A D-sub vacuum feedthrough needs 4,320 of these conductors a year. Each one is a contact at both ends and part of the vacuum seal in the middle.

- Sockets on both sides take a 1.02 mm round pin and reach 6 mm in from the plug face. At least 4 mm of pin must enter, and no tip may stand past a plug face.
- Alumina plate: hole 1.15 mm wide and 2.1 mm long, then a well 1.75 mm wide and 0.9 mm deep on the air side.
- From the floor of that well, the vacuum plug face is 10.4 mm away and the air plug face 12.4 mm.
- The pin must find its own height during assembly.
- 3 A; about 5 N along the pin at each plugging.
- -196 to 450 C, with a helium-tight joint to the alumina.

Copper would carry 3 A with less loss, but it grows more than twice as much as alumina and would strain the seal at each bake. The iron-nickel-cobalt sealing alloy stays close to the ceramic. Its resistance is 0.49e-6 x 0.0215/8.2e-7 = 13 milliohms, so 3 A makes only 0.12 W.

One solid rod 21.5 mm long runs from side to side, with no joint in the circuit. A bead 1.6 mm across and 0.4 mm high rests on the floor of the well. It sets the height without a gauge, and takes the push of an air-side plug directly. The tips end 0.6 mm below the vacuum plug face and 0.7 mm below the air one, so over 5 mm enters each socket. Fully rounded ends lead into the contacts.

At thousands a year, heading from drawn wire suits it: one blow forms the bead and both ends, with no turning waste. Tumbling and nickel plating follow.

CAD program (FreeCAD, mm):

```python
"""Pin. Vacuum end up. Its bead lies on the floor of its well, at z = 0, and sets its height."""

import FreeCAD as App
import Part
from FreeCAD import Vector
from math import sqrt

PIN_D = 1.02
CAVITY_DEPTH = 7.3
PIN_L, PIN_SUNK, BEAD_D, BEAD_H = 21.5, 0.6, 1.6, 0.4  # one rod from side to side
PUMP_GAP = 0.7
INSULATOR_T = 3
WELL_DEPTH = 0.9
COLLAR_T = 0.3
COLLAR_DEPTH = CAVITY_DEPTH + PUMP_GAP
BEAD_DEPTH = COLLAR_DEPTH + COLLAR_T + INSULATOR_T - WELL_DEPTH
PIN_TIP = BEAD_DEPTH - PIN_SUNK

r = PIN_D / 2
top = PIN_TIP - r  # centres of the round ends
bottom = PIN_TIP - PIN_L + r
k = r / sqrt(2)

side = Part.makePolygon([
    Vector(r, 0, bottom),
    Vector(r, 0, -BEAD_H),
    Vector(BEAD_D / 2, 0, -BEAD_H),
    Vector(BEAD_D / 2, 0, 0),
    Vector(r, 0, 0),
    Vector(r, 0, top),
])
top_end = Part.Arc(Vector(r, 0, top), Vector(k, 0, top + k), Vector(0, 0, top + r)).toShape()
axis = Part.LineSegment(Vector(0, 0, top + r), Vector(0, 0, bottom - r)).toShape()
bottom_end = Part.Arc(Vector(0, 0, bottom - r), Vector(k, 0, bottom - k), Vector(r, 0, bottom)).toShape()

profile = Part.Face(Part.Wire(side.Edges + [top_end, axis, bottom_end]))
pin = profile.revolve(Vector(0, 0, 0), Vector(0, 0, 1), 360)

result = pin
Part.show(result)
```
